- Fixed cone of a slip clutch in a prosthetic hand. It must also stop its shaft at one end of travel.
- Datum: the face that the clutch nut bears on, z = 0; the wheel lies toward +z. Angles are seen from +z, with 0° parallel to the shaft's flats.
- Shaft: 6 mm, two flats 5 mm apart.
- Nut: 8 mm across flats, 2.5 mm thick, below z = 0.
- Hardened wheel: face at z = 0.5 mm; conical recess, 14.2 mm at its mouth, 15° half angle. The opposite cone enters 3.4 mm from the other side of the 7.5 mm wheel.
- Fixed stop pin: 3 mm, with a 0.3 mm chamfer at its end, 6.3 mm from the axis, ending at z = −0.3 mm. It must be met at −9.8°, arriving clockwise after 266° of travel.
- Frame wall at z = −3.3 mm.
- Axial force 540 N; torque 1.5 N m on this cone; 484 N on the stop.
- Greased. Yearly need: 1,000.

Bronze against a hardened wheel slips in grease without seizing, so the hub is phosphor bronze. Its cone enters the wheel by 3.4 mm, as deep as its partner, which leaves 0.7 mm between the two.

The bore is broached first and the cone is turned on a mandrel in it, so that they run true. The round sides of the bore centre the hub with 0.04 mm of play. The flats have 0.08 mm, because they only drive.

The stop is a lug on the back, between 5 and 7.1 mm radius, so it passes outside the nut's corners at 4.6 mm. It is 1.6 mm high and overlaps the pin by 1.3 mm, of which 1.0 mm bears, past the pin's chamfer. A hollow of 3.1 mm diameter in its face spreads the blow over the lug's width, to about 484 / (1.0 × 2.1) = 230 MPa.

The lug spans 58°. With 266° of travel and the pin's own width, about 22° stay free at the other end. It is left standing when the back is milled down.

CAD program (CadQuery, mm):

```python
"""Clutch hub. The nut bears on z = 0, inside the stop's lug."""

from math import cos, radians, sin, tan
import cadquery as cq

PLAY = 0.04  # clearance of a running fit


def polar(radius, angle, centre=(0, 0)):
    return centre[0] + radius * cos(radians(angle)), centre[1] + radius * sin(radians(angle))


SECTOR_TEETH = 47
CROSS_TEETH = 10
SECTOR_MESH = 245
OPENED = 44
CROSS_D = 6
CROSS_FLATS = 5
FLATS_PLAY = 0.08  # across the flats, which only drive; the round sides centre the cones
CROSS_TURN = SECTOR_MESH + 180 / CROSS_TEETH
CONE_D = 14.2
CONE_ANGLE = 15
CONE_L = 3.4
CLUTCH_HUB_OUT = 0.5
STOP_R = 6.3
STOP_ANGLE = 100
STOP_D = 3
STOP_LUG_R, STOP_LUG_H, STOP_LUG_SPAN, STOP_SEAT_D = 5, 1.6, 58, 3.1  # the span in degrees from the pin's middle


def clutch_bore(length):
    """A round bore with two flats, toward +y and -y."""
    flats = cq.Workplane("XY").rect(2 * CROSS_D, CROSS_FLATS + FLATS_PLAY).extrude(length)
    return cq.Workplane("XY").circle((CROSS_D + PLAY) / 2).extrude(length).intersect(flats)


def cone_radius(depth):
    """Of a clutch cone, so deep in the wheel."""
    return CONE_D / 2 - depth * tan(radians(CONE_ANGLE))


def stop_lug():
    """Its hollow face lies on the stop pin when the hand is open."""
    met = STOP_ANGLE - CROSS_TURN - OPENED * SECTOR_TEETH / CROSS_TEETH
    start, middle = met - STOP_LUG_SPAN, met - STOP_LUG_SPAN / 2
    seat = (
        cq.Workplane("XY")
        .pushPoints([polar((STOP_SEAT_D - STOP_D) / 2, met + 90, polar(STOP_R, met))])
        .circle(STOP_SEAT_D / 2)
        .extrude(-STOP_LUG_H)
    )
    return (
        cq.Workplane("XY")
        .moveTo(*polar(STOP_LUG_R, start))
        .lineTo(*polar(CONE_D / 2, start))
        .threePointArc(polar(CONE_D / 2, middle), polar(CONE_D / 2, met))
        .lineTo(*polar(STOP_LUG_R, met))
        .threePointArc(polar(STOP_LUG_R, middle), polar(STOP_LUG_R, start))
        .close()
        .extrude(-STOP_LUG_H)
        .cut(seat)
    )


end = CLUTCH_HUB_OUT + CONE_L
result = (
    cq.Workplane("XZ")
    .polyline([(0, 0), (CONE_D / 2, 0), (CONE_D / 2, CLUTCH_HUB_OUT), (cone_radius(CONE_L), end), (0, end)])
    .close()
    .revolve(360, (0, 0, 0), (0, 1, 0))
    .union(stop_lug())
    .cut(clutch_bore(end))
)
```
